A strain wave gear needs its fixed internal gear, which also forms the middle of the housing. Measure depth rearward from its front face.

- It meshes with a flexible cup of 50 teeth and must give 25:1, the cup turning against the input.
- Cup teeth: 60.2 mm over the tips when round, 2.3 mm high, 1.8 mm wide at the foot, 0.6 mm at the tip, lying from 0.5 to 6.5 mm deep. An oval generator lifts them 1.1 to 1.4 mm on the long axis and draws them in about as much on the short one.
- The cup enters from the front.
- Covers 78 mm across meet it at 0 and 13.2 mm; the rear one's bore is 60.8 mm.
- Six M3 bolts pass on a 70 mm circle, from 0°. Two 3 × 20 mm dowels at 30° and 210° stand out equally at both ends and must stay in this piece.
- Peak torque 3.5 N m, greased. Yearly need: 50, no gear-cutting tools.

Two mesh zones need two more teeth than the cup has, so 52. With no gear cutters, the ring is printed in PETG with its teeth upright, which keeps the flanks free of support; only two dowel holes are reamed.

Tips at 59.2 mm engage the lifted cup by at least 1.6 mm and clear it by about 0.6 mm on the short axis. Roots at 63.8 mm leave 0.4 mm at the highest lift. Each gap is 0.8 mm wide at the root and 1.7 mm at a knee on 60.6 mm, because printed gaps come out narrow. From the knee it flares to 3 mm, so that tips can pass.

The teeth are 8.6 mm long and cover the cup's 6 mm. A 0.5 mm lead-in at the front guides the cup, and the rear ends run out at 45° into the 60.8 mm bore. The bolt holes keep 1.4 mm from the roots. Dowel holes of 2.98 mm grip the pins; there are six, of which two are used.

The model, in CadQuery:

```python
"""Ring gear."""

from math import sqrt
import cadquery as cq

M3_CLEAR = 3.4
LEAD_IN = 0.3
PIN_PRESS = 0.02
HOUSING_D = 78
RING_L = 13.2
CAVITY_D = 60.8
BOLTS, BOLT_CIRCLE = 6, 70
PIN_D, PIN_ANGLE = 3, 30  # the ring's six holes between the bolts
CUP_TEETH = 50
RING_TEETH = CUP_TEETH + 2
RING_TIP_D, RING_ROOT_D, RING_FACE = 59.2, 63.8, 8.6
RING_GAP_MOUTH, RING_GAP_KNEE, RING_GAP_ROOT = 3, 1.7, 0.8
RING_KNEE_D = 60.6
TOOTH_LEAD_IN = 0.5  # on the ends of the teeth that meet as the cup goes in
MESH_ANGLE = 73  # long axis of the generator, from +x toward -y
PIN_PRESS_D = PIN_D - PIN_PRESS

tip, run_out = RING_TIP_D / 2, (CAVITY_D - RING_TIP_D) / 2


def ring_tooth_gaps():
    mouth = sqrt((RING_TIP_D / 2) ** 2 - (RING_GAP_MOUTH / 2) ** 2)
    flank = [(mouth, RING_GAP_MOUTH / 2), (RING_KNEE_D / 2, RING_GAP_KNEE / 2), (RING_ROOT_D / 2, RING_GAP_ROOT / 2)]
    # In the run-out the gaps are only as deep as the cavity
    envelope = (
        cq.Workplane("XY")
        .circle(HOUSING_D / 2)
        .extrude(RING_FACE)
        .union(cq.Workplane("XY").circle(CAVITY_D / 2).extrude(RING_FACE + run_out))
    )
    gap = (
        cq.Workplane("XY")
        .polyline([(mouth - 1, 0), *[(x, -y) for x, y in flank], *flank[::-1]])
        .close()
        .extrude(RING_FACE + run_out)
        .intersect(envelope)
        .val()
    )
    return (
        cq.Workplane("XY")
        .polarArray(0, -MESH_ANGLE, 360, RING_TEETH)
        .eachpoint(lambda loc: gap.moved(loc))
    )


# The tooth tips lead the cup in at the front, and run out into the cavity at 45 degrees
ring = (
    cq.Workplane("XZ")
    .polyline([
        (tip, TOOTH_LEAD_IN), (tip + TOOTH_LEAD_IN, 0), (HOUSING_D / 2, 0), (HOUSING_D / 2, RING_L),
        (CAVITY_D / 2, RING_L), (CAVITY_D / 2, RING_FACE + run_out), (tip, RING_FACE),
    ])
    .close()
    .revolve(360, (0, 0, 0), (0, 1, 0))
    .cut(ring_tooth_gaps())
)
ring = (
    ring.faces(">Z")
    .workplane(origin=(0, 0, 0))
    .polarArray(BOLT_CIRCLE / 2, 0, 360, BOLTS)
    .hole(M3_CLEAR)
)
ring = (
    ring.faces(">Z")
    .workplane(origin=(0, 0, 0))
    .polarArray(BOLT_CIRCLE / 2, PIN_ANGLE, 360, BOLTS)
    .hole(PIN_PRESS_D)
)
# The pin holes have the smallest round edges on the front
ring = ring.faces("<Z").edges(cq.selectors.RadiusNthSelector(0)).chamfer(LEAD_IN)

result = ring
```
